Two jaws of a desktop robot gripper turn side by side under a plate, on M3 screws 18 mm apart. The screws run free in the plate and in the jaws. Something below the jaws must hold both screws and keep the jaws up.

Requirements:
- Let the pupil set the jaws' end play to about 0.1 mm with a screwdriver, and keep that setting.
- Tie the two screws' lower ends together; a stalled drive loads them sideways.
- Height: 4 mm between the jaws' underside and a lever that turns below. The right-hand screw continues down through that lever.
- Parts that swing with the right jaw come within 11 mm of its pivot, in front and on the outer side, but never between the two pivots. In front, stay within 4 mm of the line through the pivots, as the plate above does.
- Clear or light in looks; 2,000 a year.

If the screws held in the top plate, their heads would stop against it and couldn't draw the jaws up. Here they hold only in the keeper, so turning them lifts it towards the jaws, and the pupil stops when the jaws still swing freely.

Both holes are 2.6 mm, and the M3 screws form their own threads. That leaves no nuts to take up height, and the tight thread keeps its setting. The right-hand screw can pass on through to the lever.

The piece is a straight bar with round ends, 25 x 7 mm, laser-cut from 3 mm acrylic. In the 4 mm space it leaves 0.9 mm above the lever when set. Its right end reaches 3.5 mm past the pivot, far inside the 11 mm limit; the rest runs between the pivots, where the swinging parts never come. Its front edge is 3.5 mm ahead of the pivots. The wall beside each hole is 2.2 mm.

CAD program (FreeCAD, mm):

```python
"""Jaw keeper. The jaw screws hold only in this piece, so they set the jaws' end play."""

import FreeCAD as App
import Part
from FreeCAD import Vector

SHEET = 3                      # order it sorted to 0.1: the gripper's layers allow no more
PILOT_D = 2.6                  # an M3 screw forms its thread in this hole
ROD_W = 7
JAW_MODULE = 1.5
JAW_TEETH = 12
JAW_PITCH_R = JAW_MODULE * JAW_TEETH / 2


def bar(start, end, width):
    r = width / 2
    outline = Part.Wire([
        Part.LineSegment(Vector(start, -r, 0), Vector(end, -r, 0)).toShape(),
        Part.Arc(Vector(end, -r, 0), Vector(end + r, 0, 0), Vector(end, r, 0)).toShape(),
        Part.LineSegment(Vector(end, r, 0), Vector(start, r, 0)).toShape(),
        Part.Arc(Vector(start, r, 0), Vector(start - r, 0, 0), Vector(start, -r, 0)).toShape(),
    ])
    return Part.Face(outline).extrude(Vector(0, 0, SHEET))


length = 2 * JAW_PITCH_R
first_hole = PILOT_D
second_hole = PILOT_D

link = bar(0, length, ROD_W)
link = link.cut(Part.makeCylinder(first_hole / 2, SHEET + 2, Vector(0, 0, -1)))
link = link.cut(Part.makeCylinder(second_hole / 2, SHEET + 2, Vector(length, 0, -1)))

result = link
Part.show(result)
```
